- Rear cover of the electrical bay on a therapy robot's column.
- Datum: back face of the mounting sheet; middle plane; lower seam.
- Metal sides stand 119 mm either side and reach 78 mm back. M4 nuts in them: 38 mm back, 10 mm up, each under a 1.4 mm spacer.
- Bonded inside the cover: a foot that closes its lower end; the floor of the bay for massage heads, 391 to 406 mm up, which is screwed to the metal sides; and a hook on each side, 466 to 490 mm up, which slides over the metal's back edge.
- Inside, units reach 118 mm back between 264 and 364 mm up, with wiring behind them.
- Keep free on the sides: sockets (right) and buttons (left) to 56 mm back, 406 to 495 mm up; mains inlet to 61 mm back, 168 to 220 mm up, and air vents to 57 mm back, 243 to 365 mm up (left).
- A separate rear panel starts 264 mm up and 103 mm back. Above 406 mm a bay for massage heads is open to the rear, screened at both sides.
- Room: 180 mm back.
- Knocks; oil and wipes. 200 a year.

The cover is a deep, open tub that carries no load. Formed ABS sheet with a nominal 3 mm wall needs only one raised tool for 200 a year, and the V0 grade suits a housing round mains units.

The section is a D, 158 mm deep, which the separate panel continues. Behind the deepest unit that leaves about 37 mm for wiring. The rear corners are broad curves that the sheet can follow without thinning sharply. The sides open toward the front by 3°, because ABS shrinks onto a raised tool as it cools: such sides need at least that, and at 1.5° the sheet may jam. The price is a wider gap: at the screws the sides stand 4 mm off the metal, where 1.5° would leave 1.5 mm. On 1.4 mm spacers the screws would bend the wall in by 2.6 mm, so the spacers' designer is asked for 3.7 mm, which fits under the slope across their full 10 mm; M4 x 12 screws still reach through the nuts. The designers of foot, floor, hooks and panel are asked to follow this section: sides at 3°, 252 mm wide outside at the screws.

The router makes the rest. The front edge sweeps back along each side, so that sockets, buttons, inlet and vents stay uncovered. From 264 mm up the back is cut away behind 103 mm, for the separate panel and the open bay; what remains beside the bay are two ears that rise to 516 mm. Two 5 mm holes near the lower seam take the M4 screws; the bonded floor and hooks hold the cover higher up.

CAD program (CadQuery, mm):

```python
"""Holder shell. x points forward, y left and z up; the brief's datum lies at x = -100, y = 0, z = 256."""

import math
import cadquery as cq

SHELL = 3
HOLDER_HALF = 122
HOLDER_CORNER = -234
HOLDER_BACK = -258
HOLDER_LOW = 256
HOLDER_DRAFT = 3  # the least that lets the sheet off a raised tool
HOLDER_EDGE = [(-126, HOLDER_LOW), (-140, 305), (-156, 375), (-170, 484), (-170, 571), (-163, 673), (-157, 745)]  # x, z of the white shell's swept edge
EAR_TOP = 772
EAR_BACK = -203
BIN_LOW = 520
SHELL_SCREW = (-138, 266)


def holder_body(wall, low, high):
    """The holder's D section as a sheet of the given wall, open at the front, top and bottom."""
    half, flare = HOLDER_HALF - 1, -HOLDER_CORNER * math.tan(math.radians(HOLDER_DRAFT))
    body = (
        cq.Workplane("XY", origin=(0, 0, low))
        .polyline([
            (0, -half - flare),
            (0, half + flare),
            (HOLDER_CORNER, half),
            (HOLDER_BACK, 42),
            (HOLDER_BACK, -42),
            (HOLDER_CORNER, -half),
        ])
        .close()
        .extrude(high - low)
    )
    for x, radius in [(HOLDER_CORNER, 62), (HOLDER_BACK, 120)]:
        upright = cq.selectors.BoxSelector((x - 1, -HOLDER_HALF, low + 1), (x + 1, HOLDER_HALF, high - 1))
        body = body.edges(upright).fillet(radius)
    return body.faces("<Z or >Z or >X").shell(-wall)


def holder_outline():
    """The white shell from the side: a swept edge that rises into an ear."""
    return (
        cq.Workplane("XZ")
        .moveTo(*HOLDER_EDGE[0])
        .spline(HOLDER_EDGE[1:], includeCurrent=True)
        .tangentArcPoint((EAR_BACK + 22, EAR_TOP), relative=False)
        .lineTo(EAR_BACK, EAR_TOP)
        .lineTo(EAR_BACK, BIN_LOW)
        .lineTo(HOLDER_BACK - 1, BIN_LOW)
        .lineTo(HOLDER_BACK - 1, HOLDER_LOW)
        .close()
    )


screw_holes = cq.Workplane("XZ").moveTo(*SHELL_SCREW).circle(5 / 2).extrude(2 * HOLDER_HALF, both=True)

result = (
    holder_body(SHELL, HOLDER_LOW, EAR_TOP)
    .intersect(holder_outline().extrude(2 * HOLDER_HALF, both=True))
    .cut(screw_holes)
)
```
